Four of these, twenty a year, tie together the decks of a quadcopter's central tower, each standing on edge in the plane of an arm. Measured out from the aircraft's axis and up from its datum plane, six 1.5 mm plates have their undersides at -58.5, -28.5, 1.5, 9, 46.5 and 84 mm and slots whose roots are centred 53.5 mm out; the plate at 9 mm rests on a 6 mm arm of uncertain thickness, and that arm's root is forked round the upright as far as 66 mm out. A leg bolts on with two M3 screws 69 mm out at -37 and -49 mm and can bring the whole 15 N weight up through a foot 83 mm out, or push sideways with 15 N at its sole, at -122 mm, while small screws 59.5 mm out at -53.5, -23.5, -8.5, 43 and 80.5 mm hold deck blocks and an aerial.

Seen flat, this is a 17 mm strip from 48 to 65 mm out, routed from 2 mm phenolic laminate, so every notch and hole comes from one flat sheet. The notches open inward and are 1.7 mm high for 1.5 mm plates, with flared mouths. The one at 9 mm is 2.7 mm high, so that plate can settle on an arm up to 0.6 mm thicker or thinner.

There are twenty notches at 7.5 mm pitch; six carry plates. Behind a 1.7 mm notch, about 10.6 mm of strip remains. With 15 N at the foot, that section sees 15 × 23 / 38 plus a little direct load, about 10 MPa, which is low for the laminate. A sideways push bends the upright between its two lowest plates. The lowest holds it with 15 × 94 / 30 = 47 N, which at the lower leg screw, 8.8 mm higher, gives 47 × 8.8 / 12.3 = 34 MPa; the laminate bears that too.

Low down, the outer edge widens to an ear reaching 76 mm, which leaves 7 mm outside the leg screws' centres. Above and below it the edge returns to 65 mm, which fits inside the arm's fork higher up. The top is rounded about a 5 mm eye.

The model, in CadQuery:

```python
"""Upright. Lies flat: x is r and y is the height."""

import cadquery as cq

M2_CLEAR = 2.4
M3_CLEAR = 3.2
FLARE = 0.8
SKIN_T = 0.5
BUSH_L = 5
ARM_Z = 3
ARM_T = 2 * SKIN_T + BUSH_L
ARM_TOP = ARM_Z + ARM_T
PLATE_T, UPRIGHT_T = 1.5, 2
KEY_PLAY, FLOAT_PLAY = 0.2, 1.2  # the upper centre plate floats in its notch, and the arms set its height
UPRIGHT_IN, UPRIGHT_OUT = 48, 65
UPRIGHT_BOTTOM, UPRIGHT_TOP = -64, 106
UPRIGHT_EAR, EAR_BOTTOM, EAR_TOP = 76, -55, -32
UPRIGHT_MID = (UPRIGHT_IN + UPRIGHT_OUT) / 2
UPRIGHT_EYE_D, UPRIGHT_EYE_Z = 5, UPRIGHT_TOP - (UPRIGHT_OUT - UPRIGHT_IN) / 2
KEY_R = 53.5  # where a deck's slot meets an upright's notch
NOTCH_PITCH = ARM_T + PLATE_T
LOWER_PLATE_Z = ARM_Z - PLATE_T
NOTCHES = [LOWER_PLATE_Z + k * NOTCH_PITCH for k in range(-8, 12)]
NOTCH_WIDTHS = [PLATE_T + (FLOAT_PLAY if z == ARM_TOP else KEY_PLAY) for z in NOTCHES]
BATTERY_DECK_Z, COMPUTER_DECK_Z, PILOT_DECK_Z, TOP_DECK_Z = (NOTCHES[k] for k in (0, 4, 14, 19))
CLEAT_SIDE = 7
UPRIGHT_HOLE_R = 59.5
CLEATS = {  # deck's underside, cleat above (1) or below (-1) it, side of the upright, arms
    "battery": (BATTERY_DECK_Z, 1, -1, (0, 1, 2, 3)), "computer": (COMPUTER_DECK_Z, 1, 1, (1, 3)), "pilot": (PILOT_DECK_Z, -1, 1, (0, 1, 2, 3)), "top": (TOP_DECK_Z, -1, 1, (0, 1, 2, 3))}
CLEAT_Z = {deck: z + PLATE_T / 2 + up * (PLATE_T + CLEAT_SIDE) / 2 for deck, (z, up, _, _) in CLEATS.items()}
LEG_SCREWS = [(69, -37), (69, -49)]
AERIAL_Z = -16
AERIAL_SCREW_Z = 7.5


def fork(root, mouth, width):
    """A slot along x with a round root and a flared mouth."""
    slot = cq.Workplane("XY").center((root + mouth) / 2, 0).slot2D(abs(mouth - root) + width, width).extrude(UPRIGHT_T)
    flare = cq.Workplane("XY").center(mouth, 0).polygon(4, width + 2 * FLARE).extrude(UPRIGHT_T)
    return slot.union(flare)


def upright_blank():
    ear = UPRIGHT_EAR - UPRIGHT_OUT
    return (
        cq.Workplane("XY")
        .moveTo(UPRIGHT_IN, UPRIGHT_EYE_Z)
        .lineTo(UPRIGHT_IN, UPRIGHT_BOTTOM)
        .lineTo(UPRIGHT_OUT, UPRIGHT_BOTTOM)
        .lineTo(UPRIGHT_EAR, EAR_BOTTOM)
        .lineTo(UPRIGHT_EAR, EAR_TOP)
        .lineTo(UPRIGHT_OUT, EAR_TOP + ear / 2)
        .lineTo(UPRIGHT_OUT, UPRIGHT_EYE_Z)
        .threePointArc((UPRIGHT_MID, UPRIGHT_TOP), (UPRIGHT_IN, UPRIGHT_EYE_Z))
        .close()
        .extrude(UPRIGHT_T)
        .edges("|Z")
        .filter(lambda e: e.Center().y < 0)
        .fillet(2)
    )


upright = upright_blank()
for z, width in zip(NOTCHES, NOTCH_WIDTHS):
    upright = upright.cut(fork(KEY_R, UPRIGHT_IN, width).translate((0, z + PLATE_T / 2, 0)))

upright = (
    upright.faces(">Z")
    .workplane(origin=(0, 0, 0))
    .pushPoints([(UPRIGHT_MID, UPRIGHT_EYE_Z)])
    .hole(UPRIGHT_EYE_D)
    .pushPoints(LEG_SCREWS)
    .hole(M3_CLEAR)
    .pushPoints([(UPRIGHT_HOLE_R, z) for z in (*CLEAT_Z.values(), AERIAL_Z - AERIAL_SCREW_Z, AERIAL_Z + AERIAL_SCREW_Z)])
    .hole(M2_CLEAR)
)

result = upright
```
